A powered standing wheelchair has two bottom frame members, left and right, which carry the batteries and take the seat lift's reaction. All distances are from the drive axle.

- Uprights, 25 mm square, stand on its top, centred 562.5 ahead and 225 behind.
- A 25 mm square cross-member meets its inner side 522 ahead. Ties 20 mm square meet both sides at the axle and support it there.
- The battery tray lies on top, held by M6 bolts right through, 150 ahead and 90 behind. Each bolt runs in a welded-in sleeve of 10 mm outside diameter.
- Cable clips sit on top of the left member only, 290 ahead and 186 behind, with ST4.2 tapping screws.
- Loads, downward: 3,000 N at 522 ahead, 600 N at 405 ahead, and one 13 kg battery's weight from the tray.
- Its top is 85 mm above the floor; keep 50 mm clear beneath.
- The frame is welded in-house and meets rain. 500 a year.

Between the front upright and the ties at the axle, this is a beam 562.5 mm long with its loads near the front. The moment is largest under the 600 N load: (216 + 168) N × 405 mm = 155 N m, and the battery adds 5. Box tube 25 × 25 × 2 has a section modulus of about 1,230 mm³, so it sees 130 MPa, and S235 is enough. The 25 mm width also matches the uprights, which stand on it edge to edge, and leaves 60 mm under the rail.

I saw it 812.5 mm long, so that its ends finish flush with the uprights' outer faces. Two 10.2 mm holes go right through for the bolt sleeves; without sleeves the bolts would crush the 2 mm walls. The clips' 3.4 mm pilot holes pass the top wall only. Both rails get every hole, so one part serves left and right. Holes are drilled in a jig, and the rail is powder-coated with the welded frame.

The part in CadQuery (millimetres):

```python
"""Lower rail. It lies along z: z = 0 is at the drive axle, minus is ahead, and +y is its top."""

import cadquery as cq

WALL, CORNER = 2, 3  # wall and outside corner radius of most box tube
SQUARE = 25
CRUSH_HOLE = 10.2
PILOT = 3.4
FRONT_Y = -562.5
REAR_Y = 225
TRAY_Y = -30
TRAY_BOLTS = (-120, 120)
CRADLE_CLIPS = (186, -290)  # on top of the left lower rail: no lead hangs under the frame


def drill(zs, d, depth):
    """Holes from the top of the rail down."""
    return (
        cq.Workplane("XZ", origin=(0, SQUARE / 2, 0))
        .pushPoints([(0, z) for z in zs])
        .circle(d / 2)
        .extrude(depth)
    )


start = FRONT_Y - SQUARE / 2
end = REAR_Y + SQUARE / 2
bore = SQUARE - 2 * WALL

outside = cq.Workplane("XY", origin=(0, 0, start)).rect(SQUARE, SQUARE).extrude(end - start).edges("|Z").fillet(CORNER)
inside = cq.Workplane("XY", origin=(0, 0, start)).rect(bore, bore).extrude(end - start).edges("|Z").fillet(CORNER - WALL)

result = (
    outside.cut(inside)
    .cut(drill([TRAY_Y + y for y in TRAY_BOLTS], CRUSH_HOLE, SQUARE))
    .cut(drill(CRADLE_CLIPS, PILOT, WALL + 1))
)
```
